In the tilting joint of a glass lifter, this lower cross plate ties two levers, two outer cheeks and an upright pivot tube together. Measure from the tilt axis and the middle plane. The plate's top face is 22 mm below the axis, and the 42 mm tube stands 48 mm ahead. The levers fill 32 to 47 mm out on each side; behind 24 mm ahead they reach below the plate's top face, and in front they stand on it. The cheeks, 62 to 70 mm out, do the same at 44 mm ahead. Fixed carrier plates, 50 to 60 mm out, end in a 30 mm radius round the axis, widen behind it, and must stay clear as the joint turns, down to 91° from the boom's line. A 600 kg pane pushes the tube backward into the plate with 23 kN. 60 a year, outdoors.

The push lies in the plate's plane, so flat 12 mm S355 is enough. At the tube it gives 23,000 / (42 x 12) = 46 MPa of pressure.

The outline is a set of steps, each set by a neighbour. At the rear the plate is 64 mm wide and fits between the levers. From 24 mm ahead it is 94 mm wide, so the levers butt against the step and stand on top. From 44 mm ahead it spans 140 mm and carries the cheeks in the same way. These steps locate all four plates lengthwise and in height before welding. Sideways the levers lie against the 64 mm part, and the cheeks are set flush with the plate's outer edges.

The widest part starts only at 44 mm because the carrier plates turn in between. Its nearest corner is 49 mm from the tilt axis, 19 mm clear of their 30 mm ends. The tightest place is behind these ends: with the joint turned fully down, the step's lower corner, 56 mm from the axis, comes within 11 mm of the carrier plates' flank.

The tube's hole has 0.4 mm of play for welding, with about 26 mm of plate ahead of it and 27 mm behind. The front end is 95 mm ahead of the axis. The plate is laser cut and zinc plated with the finished weldment.

The part in CadQuery (millimetres):

```python
"""Knuckle plate. x runs forward from the tilt axis and y sideways from the middle plane; z = 0 is the top face, 22 mm below the axis."""

import cadquery as cq

WELD_PLAY = 0.4  # of a round piece in the hole that it is welded into
LEVER_IN = 32
LEVER_T = 15
LEVER_OUT = LEVER_IN + LEVER_T
CHEEK_IN, CHEEK_T, CHEEK_FRONT = 62, 8, 95
CHEEK_OUT = CHEEK_IN + CHEEK_T
SWING_X = 48
SWING_NECK = 24
SWING_TUBE_D = 42
KNUCKLE_T = 12
LEVER_FRONT = SWING_X - SWING_NECK  # here the levers butt against the plate's step


def both_sides(*half):
    """The corners of one half, followed by their images across the first axis."""
    return [*half, *((x, -y) for x, y in half[::-1])]


BRIDGE_XS = (44, 6)  # from here forward the knuckle's lower and upper plate pass the carrier and reach the cheeks

plate = (
    cq.Workplane("XY")
    .polyline(
        both_sides(
            (CHEEK_FRONT, CHEEK_OUT),
            (BRIDGE_XS[0], CHEEK_OUT),
            (BRIDGE_XS[0], LEVER_OUT),
            (LEVER_FRONT, LEVER_OUT),
            (LEVER_FRONT, LEVER_IN),
            (0, LEVER_IN),
        )
    )
    .close()
    .extrude(-KNUCKLE_T)
    .edges("|Z")
    .edges("<X or >X")
    .fillet(4)
    .faces(">Z")
    .workplane(origin=(SWING_X, 0, 0))
    .hole(SWING_TUBE_D + WELD_PLAY)
)

result = plate
```
